- Job: hinge pin and clamp for the two blades of floral scissors. It must turn with one blade, so that cutting does not unscrew its nut.
- Datum: z = 0 where the blades meet; all on one axis.
- Driving blade, z = -2.7 to 0: hardened, hole 7.5 mm square with R1.2 corners.
- Turning blade, z = 0 to 2.7: hardened, reamed hole 7.3 mm.
- Above it a loose washer, 7.4 x 11 x 0.8 mm, then a DIN 985 M7 x 1 lock nut from z = 3.5 to 11, its nylon ring from 8.2 to 10.6.
- The nut is run down to a light drag, and further as the blades wear.
- Both outer faces are flat to 8.5 mm from the axis.
- Load: 1.4 kN across the pin between the blades, and about 50 N of pull as the blades close empty.
- Wet, sap, disinfectant; bare hands touch both ends.
- Quantity: 200,000 a year.

At this quantity the bolt is cold headed from stainless 304 wire and its thread rolled. Passivating suits it to the wet.

A 7.4 mm square neck slips into the driving blade with 0.1 mm of play, so it turns the bolt without straining the hard hole. It is 2.5 mm long and ends 0.2 mm short of the turning blade.

The journal is 7.22 mm, 0.08 mm under the reamed hole. Bearing pressure is 1,400 / (7.22 × 2.4) ≈ 81 MPa. It ends at z = 2.4 and tapers to the 6.35 mm thread blank by 2.7, clear of the nut. The thread starts at 3.7, so the nut can follow about 0.3 mm of wear.

The head is 13 mm wide, 2.8 mm high and domed, well inside the flat face. The other end is turned to a crown at z = 12.4. The full thread therefore stops at 10.6, level with the top of the nylon ring: enough to grip, with none to spare.

CAD program (FreeCAD, mm):

```python
"""Pivot bolt."""

import FreeCAD as App
import Part
from FreeCAD import Vector
from math import sqrt

BLADE_T = 2.7  # at the pivot, ground from 3 mm strip
THREAD_D, PITCH = 7, 1  # M7
ROLL_D = THREAD_D - 0.65 * PITCH
BORE_D, PIVOT_PLAY = 7.3, 0.08  # reamed
JOURNAL_D = BORE_D - PIVOT_PLAY
KEY_AF, KEY_R, KEY_LENGTH, KEY_PLAY = 7.5, 1.2, 2.5, 0.1
NECK_AF, NECK_LEAD = KEY_AF - KEY_PLAY, 0.15
HEAD_D, HEAD_H, HEAD_RIM = 13, 2.8, 1.4
JOURNAL_END = 2.4  # its cone ends with the running blade, so that the nut can take up wear
THREAD_FROM = BLADE_T + PITCH
BOLT_END, CROWN_R, SHOULDER_R = 12.4, 6, 1.2  # the turned end: a crown that rounds over into the thread's full diameter
PIP_D, PIP_H = 1.4, 0.1  # at the crown's centre
THREAD_TO = BOLT_END - CROWN_R + sqrt((CROWN_R - SHOULDER_R) ** 2 - (THREAD_D / 2 - SHOULDER_R) ** 2)


def bolt_end():
    """The rounded end's profile as r, z: the pip's foot, where crown and shoulder blend, and the thread's crest."""
    centre, shoulder = Vector(0, 0, BOLT_END - CROWN_R), Vector(THREAD_D / 2 - SHOULDER_R, 0, THREAD_TO)
    foot = centre + Vector(PIP_D / 2, 0, sqrt(CROWN_R ** 2 - PIP_D ** 2 / 4))
    blend = centre + (shoulder - centre).normalize() * CROWN_R
    rim = shoulder + Vector(SHOULDER_R, 0, 0)
    return foot, blend, rim


def outward_arc(start, end, radius):
    """The short arc from start to end in the XZ plane, bulging away from the bolt."""
    chord = end - start
    sagitta = radius - sqrt(radius ** 2 - chord.Length ** 2 / 4)
    middle = (start + end) * 0.5 + Vector(chord.z, 0, -chord.x).normalize() * sagitta
    return Part.Arc(start, middle, end).toShape()


journal, root, crest, seat = JOURNAL_D / 2, ROLL_D / 2, THREAD_D / 2, -BLADE_T
foot, blend, rim = bolt_end()
dome_h = HEAD_H - HEAD_RIM
dome_r = (HEAD_D ** 2 / 4 + dome_h ** 2) / (2 * dome_h)

apex = Vector(0, 0, seat - HEAD_H)
head_edge = Vector(HEAD_D / 2, 0, seat - HEAD_RIM)
shank = Part.makePolygon([
    head_edge,
    Vector(HEAD_D / 2, 0, seat),
    Vector(journal, 0, seat),
    Vector(journal, 0, JOURNAL_END),
    Vector(root, 0, BLADE_T),
    Vector(root, 0, THREAD_FROM),
    Vector(crest, 0, THREAD_FROM),
    rim,
])
pip = Part.makePolygon([
    foot,
    Vector(PIP_D / 2, 0, BOLT_END + PIP_H),
    Vector(0, 0, BOLT_END + PIP_H),
    apex,
])
profile = Part.Wire(
    [outward_arc(apex, head_edge, dome_r)]
    + shank.Edges
    + [outward_arc(rim, blend, SHOULDER_R), outward_arc(blend, foot, CROWN_R)]
    + pip.Edges
)
bolt = Part.Face(profile).revolve(Vector(0, 0, 0), Vector(0, 0, 1), 360)

half = NECK_AF / 2
square = Part.makePolygon([
    Vector(-half, -half, seat),
    Vector(half, -half, seat),
    Vector(half, half, seat),
    Vector(-half, half, seat),
    Vector(-half, -half, seat),
])
neck = Part.Face(square).extrude(Vector(0, 0, KEY_LENGTH))
neck = neck.makeFillet(KEY_R, [e for e in neck.Edges if e.BoundBox.ZLength > KEY_LENGTH / 2])

# both ends of the journal: at the neck and at the cone
result = bolt.fuse(neck)
journal_ends = [
    e for e in result.Edges
    if not e.Degenerated and isinstance(e.Curve, Part.Circle) and abs(e.Curve.Radius - journal) < 1e-4
]
result = result.makeFillet(NECK_LEAD, journal_ends)
Part.show(result)
```
